One of the push keys on a toy's remote, shaped as a pad of a paw print. Small children will hammer on it.

All in mm from the key's centre; Y points out toward the thumb, and y = 0 is the inside face of the remote that stops the key from coming out.
- Outline (x, z), as a smooth closed curve: (5, -11), (7.5, -8), (6.5, 2.5), (3, 8), (-4.5, 10), (-8.5, 7), (-7, -0.5), (-1, -8). The hole in the remote is 0.3 larger all round.
- The remote's surface is near y = 6. The hole's wall runs from there in to y = 0, where its rim reaches 1.4 outside the outline.
- Stroke: 1.2.
- A rubber dome, 9.2 across, returns the key. Its nub, 2.5 across and 1.5 long, is pressed in on the axis from y = -1.2.
- The circuit board's face is at y = -4.2, and the board ends at z = -10.5.
- 100,000 a year.

Hammering should end on the board and not in the rubber dome. So two feet, 1.6 across, reach down to y = -3.0 and land after exactly 1.2 of stroke. They stand at (6.5, 2.5) and (-7, -0.5), on opposite sides of the dome and clear of it, so a push on one side tips the key by no more than about 5 degrees, until the foot there lands. Lengthwise it tips a little further: a push on one end tips it by up to about 6 degrees, until the feet land while the flange at the other end bears on the rim. The outline's lowest corner would be no use for a foot, since the board ends before it.

The crown rises to y = 8, about 2 above the surface, so it stays proud when pressed in the middle, and its edge is rounded for the thumb. An end that is pushed alone drops by about 2, level with the surface or just under it. The crown slides in the hole's wall. Below it a flange, 1.05 wider than the outline and 1.2 thick, bears on that wall's rim and keeps the key in.

It is an ABS injection moulding, hollow with 1.5 under the thumb, so the face does not sink. The wall round it is about 1.3 at the flange and thickens toward the face, to 1.6 at the sides and about 2 at the two ends. A stem 4.4 across has a 2.4 bore that grips the dome's 2.5 nub. The mould parts at the flange, where the gate is out of sight.

CAD program (build123d, mm):

```python
"""Fight key."""

import math
from build123d import *

DRAFT = math.tan(math.radians(1))
BOARD_THICK = 1.6
KEYS = {"Forward": [(-35, -10), (-30, -12.5), (-23, -9.5), (-18, -3), (-17.5, 6.5), (-21.5, 9), (-28.5, 5.5), (-34, -2.5)],
        "Dance": [(-6.5, -22.5), (-2, -19.5), (1, -7.5), (-1, -1), (-6.5, 0.5), (-12, -2.5), (-14, -10.5), (-11.5, -19)],
        "Fight": [(18, -18), (20.5, -15), (19.5, -4.5), (16, 1), (8.5, 3), (4.5, 0), (6, -7.5), (12, -15)],
        "Head": [(31.5, -5), (37, -1.5), (35.5, 5.5), (28.5, 14.5), (23, 18), (20, 14.5), (21.5, 9), (20.5, 3.5), (24.5, -1.5)],
        "Stop": [(-9.5, 8.5), (-1, 9), (7.5, 8.5), (9.5, 14.5), (11.5, 19.5), (7.5, 23), (-2, 23.5), (-10.5, 22), (-14, 17.5), (-12.5, 13)]}
KEY_CENTRES = {name: (round(sum(x for x, _ in edge) / len(edge)), round(sum(z for _, z in edge) / len(edge))) for name, edge in KEYS.items()}
KEY_CROWN = [(0, 1), (5.2, 0.98), (6.3, 0.96), (7.1, 0.91), (7.6, 0.83), (7.9, 0.7), (8, 0.5)]  # height over the flange, size
KEY_STOP = 10
KEY_FLANGE = 1.2
KEY_TRAVEL = 1.2
KEY_FEET = {"Forward": (6, 2), "Dance": (6, 2), "Fight": (2, 6), "Head": (8, 3), "Stop": (3, 8)}  # the corners that carry them, all over the board
REMOTE_BOARD_Y = 4.2


def shaped(points, grow=0.0):
    """The corners (x, z, radius) of an outline, moved outward by `grow`."""
    turn = math.copysign(1, sum(a[0] * b[1] - a[1] * b[0] for a, b in zip(points, points[1:] + points[:1])))
    out = []
    for a, b, c in zip(points[-1:] + points[:-1], points, points[1:] + points[:1]):
        p, u, v = Vector(b[:2]), (Vector(b[:2]) - Vector(a[:2])).normalized(), (Vector(c[:2]) - Vector(b[:2])).normalized()
        side, radius = u.cross(v).Z, b[2] if len(b) > 2 else 0
        p += Vector(u.Y + v.Y, -u.X - v.X) * (turn * grow / (1 + u.dot(v)))
        out.append((p, u, v, radius and max(radius + grow * turn * math.copysign(1, side), 0.3), abs(side) / (1 + u.dot(v))))
    return out


def post(at, d, y0, y1, draft=DRAFT):
    """A round pin along Y, `d` across at y0, that narrows toward y1 by the draft."""
    plane, length = Plane((at[0], y0, at[1]), x_dir=(1, 0, 0), z_dir=(0, y1 - y0, 0)), abs(y1 - y0)
    return Solid.make_cone(d / 2, d / 2 - draft * length, length, plane) if draft else Solid.make_cylinder(d / 2, length, plane)


def pebble(edge, levels):
    """A key's outline through levels (y, growth, size)."""
    middle = sum((Vector(p) for p in edge), Vector()) / len(edge)
    rings = [[middle + (p - middle) * size for p, *_ in shaped(edge, grow)] for _, grow, size in levels]
    return Solid.make_loft([Wire([Edge.make_spline([(p.X, y, p.Y) for p in ring], periodic=True, parameters=list(range(len(edge) + 1)))]) for ring, (y, *_) in zip(rings, levels)], ruled=True)


def key_edge(name):
    return [(x - KEY_CENTRES[name][0], z - KEY_CENTRES[name][1]) for x, z in KEYS[name]]


def key_feet(name):
    """Two feet under opposite sides of the flange end the stroke on the board."""
    return [key_edge(name)[corner] for corner in KEY_FEET[name]]


name = "Fight"

edge = key_edge(name)
with BuildPart() as cap:
    add([pebble(edge, [(y, 0, size) for y, size in KEY_CROWN]), pebble(edge, [(0, 1.05, 1), (-KEY_FLANGE, 1.1, 1)])])
    add(pebble(edge, [(-KEY_FLANGE, -1.2, 1), (KEY_CROWN[-1][0] - 1.5, -1.3, 0.9)]), mode=Mode.SUBTRACT)
    add(post((0, 0), 4.4, -KEY_FLANGE, KEY_CROWN[-1][0] - 1, -DRAFT).cut(post((0, 0), 2.4, -KEY_FLANGE, KEY_CROWN[-1][0] - 1.5, 0)))  # the stem, which takes the dome's nub
    add([post(at, 1.6, -KEY_FLANGE, REMOTE_BOARD_Y + BOARD_THICK + KEY_TRAVEL - KEY_STOP) for at in key_feet(name)])

result = cap.part
```
